Design the piece that joins a two-blade helicopter rotor to its mast and lets it seesaw. Datum: the point where the seesaw axis crosses the mast's axis.

- Mast: 17 mm, ending 21 mm below the datum. A 6 mm cross hole, along the blades, lies 43 mm below. Its shoulder screw has a 25 mm shank and needs faces 26 mm apart.
- Blade spindle: 18 mm round, through the datum. It rocks 5° each way, then meets a solid stop.
- Two rubber rings centre the spindle: 27 mm outside, 8 mm wide, outer faces 22 mm from the datum.
- Seesaw bushes: 14 mm outside, with flanges bearing 18 mm either side.
- An M4 pivot screw for the control drive: 64 mm below the datum, on a face 18 mm from the mast's axis, on one bush's side.
- Torque 50 Nm, lift 702 N. The blades' pull stays in the spindle.
- 40 a year, outdoors.

The hub takes torque and lift but no blade pull, so aluminium is strong enough. I turn it from 7075-T6, then mill the flanks and bores.

The lower end is a socket for the mast. Flats 26 mm apart leave 4.5 mm walls under the cross screw. The 25 mm shank ends 1 mm short in the far wall, which has 3.5 mm left to bear on it. 50 Nm over the 21 mm between the centres of the two bearing lengths is 2.38 kN; with half the lift it comes to 2.41 kN, or 2,410 / (3.5 × 6) = 115 MPa in that wall. The socket widens to a collar at the bottom, with a flat for the M4 pivot.

The head is 44 mm along the blades and 36 mm across. Each end has a 27 mm pocket for a rubber ring, which leaves 28 mm of plain bore between them. That bore is the stop: an 18 mm spindle tilted 5° needs 18 / cos 5° + 28 × tan 5° = 20.5 mm, so I bore 20.6 mm. No separate stop pieces are needed. The side walls are then 7.7 mm thick, enough to seat the bushes.

The model, in OpenSCAD:

```openscad
/* Hub. z runs up the mast's axis and x along the blades; the brief's datum lies at z = HUB_H, not at the origin. */

$fn = 96;

HUB_H = 317;
HUB_LOW_H = 248;
COLLAR_H = 253;
HUB_BOLT_H = 274;
MAST_TOP_H = 296;
TEETER = 5;
MAST_D = 17;
HUB_HALF = 22;
HUB_FLAT = 18;
DAMPER_D = 27;
DAMPER_W = 8;
SPINDLE_WAIST = 18;
TEETER_BUSH_D = 14;
HUB_BOLT_D = 6;
HUB_BOLT_FLAT = 13;

EDGE = 0.4;        // lead-in chamfer
WAIST = 14.5;      // half the width between the flanks' hollows
WAIST_R = 6;
EPS = 0.01;

function both_sides(half) =
    concat(half, [for (k = [len(half) - 1 : -1 : 0]) [-half[k].x, half[k].y]]);

// Revolves corners [diameter, z]
module turned(profile) {
    rotate_extrude() polygon([for (c = profile) [c[0] / 2, c[1]]]);
}

// A cylinder along x, centred on the mast's axis
module cross_bore(d, length, z) {
    translate([0, 0, z]) rotate([0, 90, 0]) cylinder(d = d, h = length, center = true);
}

HUB_BLANK = [
    [0, MAST_TOP_H + 2],
    [MAST_D, MAST_TOP_H + 2],
    [MAST_D, HUB_LOW_H + EDGE],
    [MAST_D + 2 * EDGE, HUB_LOW_H],
    [39 - 2 * EDGE, HUB_LOW_H],
    [39, HUB_LOW_H + EDGE],
    [39, HUB_LOW_H + 10],
    [28, HUB_LOW_H + 16],
    [28, HUB_H - 33],
    [54, HUB_H - 11],
    [54, HUB_H + 14],
    [48, HUB_H + 17],
    [0, HUB_H + 17]
];

// The middle bore stops the spindle at its teeter limit
stop = round(10 * (SPINDLE_WAIST / cos(TEETER) + 2 * (HUB_HALF - DAMPER_W) * tan(TEETER) + 0.05)) / 10;

// The flank leans out by this angle above the waist
lean = atan2(HUB_FLAT - WAIST, 5.5);
waist_arc = [for (k = [0 : 12])
    let (a = 180 - lean * k / 12)
    [WAIST + WAIST_R + WAIST_R * cos(a), HUB_H - 16 - WAIST_R * tan(lean / 2) + WAIST_R * sin(a)]];

flank = concat(
    [[HUB_FLAT, HUB_LOW_H - EPS], [HUB_FLAT, HUB_LOW_H + 16], [WAIST, HUB_LOW_H + 20]],
    waist_arc,
    [[HUB_FLAT, HUB_H - 10.5], [HUB_FLAT, HUB_H + 10.5], [7, HUB_H + 18]]
);

difference() {
    intersection() {
        turned(HUB_BLANK);
        rotate([90, 0, 90])
            linear_extrude(height = 2 * HUB_HALF, center = true)
                polygon(both_sides(flank));
    }

    cross_bore(stop, 2 * HUB_HALF + 2 * EPS, HUB_H);

    for (s = [-1, 1]) {
        // damper seat
        translate([s * (HUB_HALF - DAMPER_W), 0, HUB_H])
            rotate([0, s * 90, 0])
                cylinder(d = DAMPER_D, h = DAMPER_W + EPS);
        // flat for the hub bolt
        translate([s * (HUB_BOLT_FLAT + 20) / 2, 0, HUB_BOLT_H])
            cube([20 - HUB_BOLT_FLAT, 40, 14], center = true);
    }

    // teeter bushes
    translate([0, 0, HUB_H])
        rotate([90, 0, 0])
            cylinder(d = TEETER_BUSH_D, h = 2 * HUB_FLAT + 2 * EPS, center = true);

    cross_bore(HUB_BOLT_D, 40, HUB_BOLT_H);

    // collar hole, from the +y side into the mast's bore
    translate([0, 0, COLLAR_H])
        rotate([-90, 0, 0])
            cylinder(d = 4, h = HUB_FLAT + EPS);
}
```
